Holds the bearings of a hollow shaft where a robot's forearm meets its wrist. Distances are along the shaft from the wrist's bending axis, towards the elbow.
- Two angular contact bearings, 65 × 90 × 13, back to back, stand at 82 to 95 and 130 to 143. A nut on the shaft preloads them. The front one carries 3.8 kN.
- The shaft has a 90 mm flange up to 73.
- The wrist housing offers a 116 bore from 68 to 88, a face at 88 with six M6 threads on a 138 circle, and a 164 bore from 88 to 96.
- The forearm tube butts on the housing at 96. Its bore is 172 to 106, then 170.
- Paint and water can creep in at that butt joint and must get no further, either way.
- Weight counts, as it sits far out on the arm.
- 300 a year.

One turned piece does three jobs here: it centres the shaft, holds the bearings and seals the joint. I make it from 6061-T6 bar, as it sits far out on the arm.

A 115.96 mm pilot enters the 116 bore with 0.04 of play. The flange behind it is 17 mm thick and takes six M6 screws with sunk heads. It has two diameters, 163.8 in the housing and 171.8 in the tube, each with its own O-ring. Water that gets in at 96 meets a seal on both sides.

The bearing seats are 90 mm, one at each end, with a land of 83 mm bore between them. It gives each outer ring a shoulder 3.5 mm high to push against when the nut preloads the pair. The tail round the rear bearing is 104 mm outside, a 7 mm wall. The carrier starts at 78, clear of the shaft's flange.

The model, in CadQuery:

```python
"""Bearing carrier."""

import cadquery as cq

EDGE = 0.5
SLIP = 0.04
CLEAR_HOLE = {3: 3.4, 4: 4.5, 5: 5.5, 6: 6.6, 8: 9, 10: 11, 12: 13.5, 16: 17.5}
HEAD_ROOM = {4: 8, 5: 9.5, 6: 11, 8: 15, 10: 18, 12: 20, 16: 28}
CORD = 3
GROOVE_W = 4


def ring_groove(mate, z):
    """For an O-ring on a spigot that goes into a bore of this diameter."""
    return (
        cq.Workplane("XY", origin=(0, 0, z))
        .circle((mate + 1) / 2)
        .circle((mate - 1.6 * CORD) / 2)
        .extrude(GROOVE_W)
    )


B71913 = (65, 90, 13)
FOREARM_D = 190
FOREARM_WALL = 10
SOCKET_PLAY = 0.1
FOREARM_SEAT = FOREARM_D - 2 * FOREARM_WALL + 2
FOREARM_TO, CARRIER_Z, CARRIER_PILOT, CARRIER_SEAT, CARRIER_T = -96, -88, 116, 164, 17
HUB_FLANGE_TO = 73
HUB_BEARING = 82
CARRIER_TO = 143

# radii
pilot = (CARRIER_PILOT - SLIP) / 2
seat = (CARRIER_SEAT - 0.2) / 2
rim = (FOREARM_SEAT - 2 * SOCKET_PLAY) / 2
nose = 104 / 2
bearing = B71913[1] / 2
shoulder = 83 / 2

# heights
bottom = HUB_FLANGE_TO + 5
flange = -CARRIER_Z
rim_from = 1 - FOREARM_TO
rim_to = CARRIER_T - CARRIER_Z
shoulder_from = HUB_BEARING + B71913[2]
shoulder_to = CARRIER_TO - B71913[2]

# A half section (radius, z), drawn anticlockwise, with its square outside corners broken.
section = [
    (pilot - EDGE, bottom),
    (pilot, bottom + EDGE),
    (pilot, flange),
    (seat - EDGE, flange),
    (seat, flange + EDGE),
    (seat, rim_from),
    (rim - EDGE, rim_from),
    (rim, rim_from + EDGE),
    (rim, rim_to - EDGE),
    (rim - EDGE, rim_to),
    (nose, rim_to),
    (nose, CARRIER_TO - EDGE),
    (nose - EDGE, CARRIER_TO),
    (bearing + EDGE, CARRIER_TO),
    (bearing, CARRIER_TO - EDGE),
    (bearing, shoulder_to),
    (shoulder + EDGE, shoulder_to),
    (shoulder, shoulder_to - EDGE),
    (shoulder, shoulder_from + EDGE),
    (shoulder + EDGE, shoulder_from),
    (bearing, shoulder_from),
    (bearing, bottom + EDGE),
    (bearing + EDGE, bottom),
]

result = (
    cq.Workplane("XZ")
    .polyline(section)
    .close()
    .revolve(360, (0, 0, 0), (0, 1, 0))
    .cut(ring_groove(CARRIER_SEAT, 1.5 - CARRIER_Z))
    .cut(ring_groove(FOREARM_SEAT, 3 - FOREARM_TO))
    .copyWorkplane(cq.Workplane("XY", origin=(0, 0, rim_to)))
    .polarArray(138 / 2, 0, 360, 6)
    .cboreHole(CLEAR_HOLE[6], HEAD_ROOM[6], 7)
)
```
